- Job: the lid of a quadcopter's folding arm. It closes over a lying motor and a gear, and takes a spring's push. Two per craft, 200,000 a year.
- Datum: pivot axis x = 0, motor axis z = 0, arm along +x.
- Lower half: meets it at z = 0, with a 19 mm barrel at the pivot and a 21 mm pod at x 77.5. 1.4 x 4 screws come up at (16, 0), (67.2, ±6.3) and (-7, 0). At x 16 the lower half's seat lies at z -1.2, in a 3.3 mm socket; at the others it lies at z 0. Two of its ribs, 2 mm thick at y ±5, and the spring's tube, 5 mm across, stand up into the lid as far as z 2; the ribs start at x -3.4 and slope down from x 18 to the parting at x 41. Slots under the motor let the cooling air out.
- Motor: 8.5 across, x 47 to 67, clamped between the halves. It sheds about 1 W, under the rotor's downwash. Its two 0.8 mm leads run back to the pivot inside the lid, at y ±3.4, z 2.4.
- Gear: 18 across, turning in the pod. The motor's pinion, 5.3 across, drives it from x 68 to 72. A bonded cover with an 18.7 mm spigot and a 20.2 mm rim sits on the pod at z 5.55.
- Spring: 2.8 outside, 1.8 inside, pushes up at x 7, z 3.9, with 12 N at rest and 15.4 N while the arm swings.
- Blades sweep above z 6.9.

The spring tries to lift this lid all its life, so the screws' places matter most. Those at x 16 and -7 stand on either side of it and share its 12 N as 7.3 and 4.7 N (12 x 14 / 23 at the nearer one). While the arm swings, the spring is pressed 0.4 mm shorter, and they share 15.4 N as 9.4 and 6.0 N. The spring bears on a boss with a centring pip, and a rib ties the rear screw's boss to the barrel's wall.

I mould the lid in ABS with a 1.1 mm wall. The arm's top rises to 5.45 mm, which leaves about 1.5 mm under the blades. Ribs bored 8.42 mm press on the 8.5 mm can.

For cooling, three rows of seven holes, 1.4 mm each, lie over the motor and just behind it, too small for a fingertip. Not all of their 21 x 1.54 = 32 mm² lets air past the can: six holes of the middle row end 0.1 mm above it, and the last three lie behind the rib at its end. The other twelve give 12 x 1.54 = 18 mm² of inlet; at 2 m/s through them, 1 W warms the air by some 22 K. The pod is bored 19 mm, which gives the gear 0.5 mm all round and takes the cover's spigot. Holes and bosses all point along z, so a plain two-plate mould does.

CAD program (CadQuery, mm):

```python
"""Rear arm upper."""

import math
import cadquery as cq

BARREL_D = 19
DRAFT = 0.6  # ribs, bosses and bores
PILOT_D = 1.1
BOSS_D = 3.2
COLLAR_D = 2.8
PLUNGER_PLAY = 0.2
DETENT_X = 7
POCKET_L = 8.5
POCKET_D, PIP_D, PIP_H = COLLAR_D + PLUNGER_PLAY, 1.6, 1.2
ARM_WALL, ARM_DRAFT = 1.1, 3
ARM_TOP, ARM_CROWN, ARM_EDGE_R = 5.45, 0.7, 3
ROOT_HALF, WAIST_HALF, POD_HALF = 8.1, 7.5, 9.9
LENGTH, ROOT_LOW, ROOT_HIGH, HIGH = 77.5, -4.6, 5.2, 4.2
SCREW_X, JOINT = 16, -1.2
BACK_X, BACK_JOINT, TIE = -7, 0, BOSS_D
POD_SCREW_X = 10.3
POD_SCREW_Y = 6.3
POD_D, POD_HIGH, POD_BORE = 21, 5.55, 19
HUMP_FROM = 36  # under the motor; from the rotor
VENT_D, VENT_PITCH, VENT_ROW, VENT_COLUMNS, VENT_FROM, VENT_Z = 1.4, 3.2, 3.3, 7, 13.2, 2
MOTOR_D = 8.5
MOTOR_L = 20
MOTOR_FACE, CRADLE_X, CRADLE_D, GATE_D = 10.5, 27.6, 8.42, 5.8  # from the rotor; the shells' screws clamp the can in its cradles


def tan(degrees):
    return math.tan(math.radians(degrees))


def peg(d, tip, root, places=((0, 0),), draft=DRAFT):
    """Round bosses or cored holes, d across at the level tip and growing with their draft toward the level root."""
    wide = d / 2 + abs(tip - root) * tan(draft)
    low, high = (wide, d / 2) if tip > root else (d / 2, wide)
    cone = cq.Solid.makeCone(low, high, abs(tip - root), cq.Vector(0, 0, min(tip, root)))
    return cq.Workplane(obj=cone).newObject([cone.moved(cq.Location(cq.Vector(x, y, 0))) for x, y in places])


def along_x(d, x0, x1):
    return cq.Workplane("YZ", origin=(x0, 0, 0)).circle(d / 2).extrude(x1 - x0)


def arm_section(x, half, height, edge_r, crowned):
    """Half a section at x, running 1 past the parting."""
    lean = tan(ARM_DRAFT)
    shoulder = (half - (height - crowned) * lean, height - crowned)
    section = (
        cq.Sketch()
        .segment((-shoulder[0], shoulder[1]), (-half - lean, -1))
        .segment((half + lean, -1))
        .segment(shoulder)
        .arc((0, height), (-shoulder[0], shoulder[1]))
        .assemble()
        .vertices(">Y")
        .fillet(edge_r)
        .reset()
    )
    return section.faces().val().outerWire().moved(cq.Plane.named("YZ", (x, 0, 0)).location)


def arm_beam(inset):
    """The arm between its barrel and its pod."""
    sections = []
    for k in range(9):
        x = 2 + (LENGTH - 3) * k / 8
        run, flare = min(x / (LENGTH - HUMP_FROM), 1), max(1 - (LENGTH - 1 - x) / 30, 0)
        ease = run * (2 - run)
        half = ROOT_HALF + (WAIST_HALF - ROOT_HALF) * ease + (POD_HALF - WAIST_HALF) * flare**1.3
        height = HIGH + (ARM_TOP - HIGH) * ease
        sections.append(arm_section(x, half - inset, height - inset, ARM_EDGE_R - inset, ARM_CROWN * (1 - inset / 8)))
    return cq.Workplane(obj=cq.Solid.makeLoft(sections))


def arm_form(inset):
    """Barrel and beam, made smaller by inset."""
    end = ROOT_HIGH - inset
    barrel = peg(BARREL_D - 2 * (inset + end * tan(1)), end, -1, draft=1)
    if not inset:
        barrel = barrel.faces(">Z").edges().chamfer(0.4)
    return arm_beam(inset).union(barrel)


face, back = LENGTH - MOTOR_FACE, LENGTH - MOTOR_FACE - MOTOR_L
deep = 7
lean = deep * tan(DRAFT)
seat = ROOT_LOW + POCKET_L
detent = [(DETENT_X, 0)]

# the motor's cradles
inside = cq.Workplane("XZ")
for x0, x1 in [
    (back - 1.15, back),
    (LENGTH - CRADLE_X - 0.65, LENGTH - CRADLE_X + 0.65),
    (face - 2, face + 0.5),
]:
    inside = inside.polyline([(x0, deep), (x1, deep), (x1 - lean, 0), (x0 + lean, 0)]).close()
inside = (
    inside.extrude(12, both=True)
    .cut(along_x(CRADLE_D, back, face + 1))
    .cut(along_x(5.4, back - 2, back + 1))
)

# screw bosses, the back one tied to the barrel's wall, and the spring's seat
tie = (
    cq.Workplane("YZ", origin=(-BARREL_D / 2, 0, 0))
    .polyline([(-TIE / 2, deep), (TIE / 2, deep), (TIE / 2 - lean, BACK_JOINT), (-TIE / 2 + lean, BACK_JOINT)])
    .close()
    .extrude(BACK_X + BARREL_D / 2)
)
inside = (
    inside.union(peg(BOSS_D, 0, deep, [(SCREW_X, 0)]))
    .union(peg(BOSS_D, BACK_JOINT, deep, [(BACK_X, 0)]))
    .union(tie)
    .union(peg(POCKET_D + 1, seat, deep, detent))
    .intersect(arm_form(ARM_WALL / 2))
)

# the room inside ends at the motor's seat
room = arm_form(ARM_WALL).cut(cq.Workplane("YZ", origin=(face, 0, 0)).rect(40, 40).extrude(30))

pod = peg(POD_D - 2 * POD_HIGH * tan(1), POD_HIGH, -1, [(LENGTH, 0)], draft=1)
below = cq.Workplane("XY").rect(300, 100).extrude(-5)
upper = arm_form(0).union(pod).cut(below).cut(room).union(inside)

# lead-in for the can
upper = upper.cut(
    cq.Workplane("XY", origin=((back + face) / 2, 0, -0.1))
    .rect(MOTOR_L + 0.6, MOTOR_D + 0.6)
    .extrude(1.2, taper=25)
)

# the spring's seat, with a pip that finds it
upper = upper.cut(peg(POCKET_D, seat, seat - 2, detent, draft=5))
upper = upper.union(peg(PIP_D - 0.6, seat - PIP_H, seat, detent, draft=14))

# pod, and the gate through which the pinion enters it
bore = (
    cq.Workplane("XZ", origin=(LENGTH, 0, 0))
    .polyline([(0, -1), (POD_BORE / 2 + 0.01, -1), (POD_BORE / 2 - 0.06, POD_HIGH + 0.1), (0, POD_HIGH + 0.1)])
    .close()
    .revolve(360, (0, 0, 0), (0, 1, 0))
)
upper = upper.cut(bore).cut(along_x(GATE_D, face - 1, LENGTH - POD_BORE / 2 + 1.5))

# screws
upper = (
    upper.union(cq.Workplane("XY").center(SCREW_X, 0).circle(BOSS_D / 2).extrude(JOINT))
    .cut(peg(PILOT_D, 3.9, JOINT - 0.1, [(SCREW_X, 0)], 0.5))
    .cut(peg(PILOT_D - 0.04, ROOT_HIGH - 1.6, BACK_JOINT - 0.1, [(BACK_X, 0)], 0.5))
    .cut(peg(PILOT_D, 3.5, -0.1, [(LENGTH - POD_SCREW_X, s * POD_SCREW_Y) for s in (-1, 1)], 0.5))
)

# vents
vents = (
    cq.Workplane("XY", origin=(LENGTH - VENT_FROM - (VENT_COLUMNS - 1) * VENT_PITCH / 2, 0, VENT_Z))
    .rarray(VENT_PITCH, VENT_ROW, VENT_COLUMNS, 3)
    .circle(VENT_D / 2)
    .extrude(ARM_TOP + 1 - VENT_Z)
)
result = upper.cut(vents)
```
